Inside an indoor vehicle, one upright plate holds the drive electronics, about 1 kg in all, between two posts with M4 threads 200 mm apart and 140 mm apart in height. There is room for 230 mm of width and 180 mm of height about the middle of those threads. One face takes a motor driver (130 x 70 mm, M4 holes 142 mm apart), a contactor (36 x 50 mm, M4 holes 48 mm apart) and a 100 mm mounting rail (M4 holes 80 mm apart) for a relay 45 mm wide and 80 mm high. The other face takes a circuit board of 130 x 90 mm, held 5 mm off by M3 screws at 122 x 82 mm. The driver needs a path for its heat, and all units are screwed on from their own side. 200 a year.

Screwing from one side means threads in the plate itself. At 5 mm thick, aluminium gives seven turns of M4, so there are no nuts behind to hold, and it spreads the driver's heat. I laser-cut it from 5052-H32 to 220 x 160 mm with 5 mm corners.

The driver fills the upper half. Relay and contactor stand side by side below it, with 5 mm between relay and driver. That makes six M4 threads, plus four 4.5 mm holes for the posts.

The board overlaps the driver's area on the other face, so two of its fixings lie beneath the driver. Screw heads there would hold the driver off the plate. Four 4.2 mm holes therefore take pressed-in standoffs, which finish flush on the driver's side.

CAD program (CadQuery, mm):

```python
"""Drive panel."""

import cadquery as cq

CLEAR = {2: 2.4, 2.5: 2.9, 3: 3.4, 4: 4.5, 5: 5.5, 6: 6.6, 8: 9, 10: 11}  # ISO 273 medium
POST_Y = 100
PANEL_SIZE = (220, 160)
PANEL_THICK = 5
PANEL_BOLTS_Z = (-70, 70)
MAIN_BOARD_BOLTS = (122, 82)
MAIN_BOARD_AT = (0, 30)
RAIL_AT = (-30, -37)
RAIL_BOLTS = (-40, 40)


class Unit:
    """A bought electrical unit with a screw ear on each side."""

    def __init__(self, size, at=(0, 0)):
        self.size = size
        self.at = at

    ears = property(lambda u: [(side * (u.size[0] / 2 + 6), 0) for side in (-1, 1)])
    bolts = property(lambda u: [(u.at[0] + x, u.at[1] + y) for x, y in u.ears])


DRIVER, CONTACTOR = Unit((130, 70, 35), (0, 43)), Unit((36, 50, 48), (58, -37))


def corners_of(length, width):
    return [(x * length / 2, y * width / 2) for x in (-1, 1) for y in (-1, 1)]


PANEL_BOLTS = [(x, y) for x in (-POST_Y, POST_Y) for y in PANEL_BOLTS_Z]
RAIL_HOLES = [(RAIL_AT[0] + x, RAIL_AT[1]) for x in RAIL_BOLTS]
MAIN_BOARD_HOLES = [(MAIN_BOARD_AT[0] + x, MAIN_BOARD_AT[1] + y) for x, y in corners_of(*MAIN_BOARD_BOLTS)]
DRIVE_PANEL_TAPS = [*DRIVER.bolts, *CONTACTOR.bolts, *RAIL_HOLES]
STANDOFF_SHANK = 4.2  # self-clinching standoff M3


def panel_blank():
    return (
        cq.Workplane("XY")
        .rect(*PANEL_SIZE)
        .extrude(PANEL_THICK)
        .edges("|Z")
        .fillet(5)
        .faces(">Z")
        .workplane(origin=(0, 0, 0))
        .pushPoints(PANEL_BOLTS)
        .hole(CLEAR[4])
    )


def make_drive_panel():
    return (
        panel_blank()
        .faces(">Z")
        .workplane(origin=(0, 0, 0))
        .pushPoints(DRIVE_PANEL_TAPS)
        .hole(4)
        .faces(">Z")
        .workplane(origin=(0, 0, 0))
        .pushPoints(MAIN_BOARD_HOLES)
        .hole(STANDOFF_SHANK)
    )


result = make_drive_panel()
```
